- Top of a motor's rotor: joins shaft, magnet ring and propeller. Turns anticlockwise seen from above, up to 25,500 rpm.
- Heights are from the motor's foot, on its axis.
- Shaft: head 4.012 mm across, from z 10.9 to 16, pressed in.
- Steel ring: 25.4 mm inside, 27.5 mm outside, top at z 13.7.
- Fourteen magnets inside the ring, 4.4 mm wide, tops at z 12. They need equal spacing.
- The fixed winding below lies from 6.6 to 10 mm radius, reaches z 12.8, and must get air. Its iron core is 22 mm across and reaches z 11.35.
- Fixed bearing tube round the shaft: 8 mm inside, 10 mm outside, top at z 11.7. The bearing in it ends at z 10.9. The cap must clear both.
- Propeller: 5.07 mm bore, straight for its lowest 3 mm; hub 7 mm high. It is clamped by an M5 x 0.8 nut with 7 mm of thread.
- Drag must tighten that nut.
- Thrust 4.7 N, torque 0.06 N m, and blade strikes.
- 1,200 a year.

Blade strikes bend the propeller's stud, so stud and cap are one piece of 7075-T6, turned and then milled.

The propeller seats at z 17.4. The stud is plain for 4.5 mm, so the hub centres on a true 5 mm diameter. A 3.9 mm relief follows, and the thread starts 6.1 mm up, just inside the 7 mm hub, so the nut can clamp. It is right-hand: drag holds the nut back against anticlockwise rotation, which tightens it.

The shaft's bore ends on a flat floor at z 16, so the stud stays solid. The hub round the bore is 7.4 mm across and ends at z 11.2, so it turns inside the bearing tube with 0.3 mm free all round and 0.3 mm above the bearing. A 25.44 mm spigot presses into the ring, and fourteen notches in its edge, 4.5 mm wide, space the magnets and stop them at z 12.

The underside is hollow up to z 15.5, 2.7 mm above the winding. Six flared vents open through top and rim, leaving six spokes.

The part in FreeCAD (millimetres):

```python
"""Bell cap right."""

import math
import FreeCAD as App
import Part
from FreeCAD import Vector

MOTOR_D = 27.5
LEAD_IN, EDGE = 0.3, 0.2
RING_Z, RING_H, RING_ID = 6.8, 6.9, 25.4  # its wall carries the magnets' flux at under 1.7 T
MAGNETS = 14
MAGNET_H = 5
MAGNET_Z = RING_Z + EDGE
CAP_Z, CAP_TOP = RING_Z + RING_H, 17.4
NOTCH_W, NOTCH_H = 4.5, 0.8  # a notch in the cap's spigot spaces and stops each magnet
SPIGOT_D, CAP_FOOT = RING_ID + 0.04, MAGNET_Z + MAGNET_H - NOTCH_H  # pressed into the ring
POCKET_D, POCKET_TOP, CAP_HUB_D = 23, 15.5, 7.4
SPOKES, VENT_W, VENT_FROM, VENT_FLOOR, VENT_FLARE = 6, 4, 7.8, 14.9, 16
STUD_D = 5
STUD_H = 12.8
STUD_PLAIN = 4.5
STUD_LEAD = 0.6
RELIEF_D = 3.9
RELIEF_W = 1.6
CAP_BORE, CAP_DRILL_D, REAM_SHORT = 4, 3.9, 0.5  # H7, with a flat floor under the solid stud
SHAFT_TOP = 16

ORIGIN, Z_AXIS = Vector(0, 0, 0), Vector(0, 0, 1)


def polar(r, angle):
    return r * math.cos(math.radians(angle)), r * math.sin(math.radians(angle))


def turned(*points):
    """A section (radius, height) in the XZ plane, revolved about Z."""
    corners = [Vector(x, 0, z) for x, z in points]
    section = Part.Face(Part.makePolygon(corners + corners[:1]))
    return section.revolve(ORIGIN, Z_AXIS, 360)


def tube(outer, inner, height):
    return Part.makeCylinder(outer / 2, height).cut(Part.makeCylinder(inner / 2, height))


def spaced(shape, count):
    """Copies of a shape, evenly spaced about Z."""
    return [shape.rotated(ORIGIN, Z_AXIS, i * 360 / count) for i in range(count)]


r, stud, spigot, bore, drilled = MOTOR_D / 2, STUD_D / 2, SPIGOT_D / 2, CAP_BORE / 2, CAP_DRILL_D / 2
relief, tip, reamed = CAP_TOP + STUD_PLAIN, CAP_TOP + STUD_H, SHAFT_TOP - REAM_SHORT
cap = turned((0, SHAFT_TOP), (drilled, SHAFT_TOP), (drilled, reamed), (bore, reamed), (bore, CAP_FOOT + LEAD_IN), (bore + LEAD_IN, CAP_FOOT),
             (spigot - LEAD_IN, CAP_FOOT), (spigot, CAP_FOOT + LEAD_IN), (spigot, CAP_Z),
             (r, CAP_Z), (r, CAP_TOP), (stud, CAP_TOP), (stud, relief), (RELIEF_D / 2, relief), (RELIEF_D / 2, relief + RELIEF_W),
             (stud, relief + RELIEF_W), (stud, tip - STUD_LEAD), (stud - STUD_LEAD, tip), (0, tip))
cap = cap.cut(tube(POCKET_D, CAP_HUB_D, POCKET_TOP - CAP_FOOT).translated(Vector(0, 0, CAP_FOOT)))
notch = Part.makeBox(r / 2, NOTCH_W, NOTCH_H, Vector(r - r / 4, -NOTCH_W / 2, CAP_FOOT))
cap = cap.cut(spaced(notch, MAGNETS))

# Flared vents between the spokes
side = Vector(*polar(VENT_W / 2, 90 + VENT_FLARE))
mouth = side + Vector(*polar(r / 2, VENT_FLARE))
start = Vector(VENT_FROM + side.x, side.y, VENT_FLOOR)
end = Vector(VENT_FROM + side.x, -side.y, VENT_FLOOR)
round_end = Part.Arc(start, Vector(VENT_FROM - VENT_W / 2, 0, VENT_FLOOR), end).toShape()
flare = Part.makePolygon([end,
                          Vector(VENT_FROM + mouth.x, -mouth.y, VENT_FLOOR),
                          Vector(VENT_FROM + mouth.x, mouth.y, VENT_FLOOR),
                          start])
vent = Part.Face(Part.Wire([round_end] + flare.Edges)).extrude(Vector(0, 0, CAP_TOP - VENT_FLOOR))
cap = cap.cut(spaced(vent, SPOKES))

result = cap.removeSplitter()
Part.show(result)
```
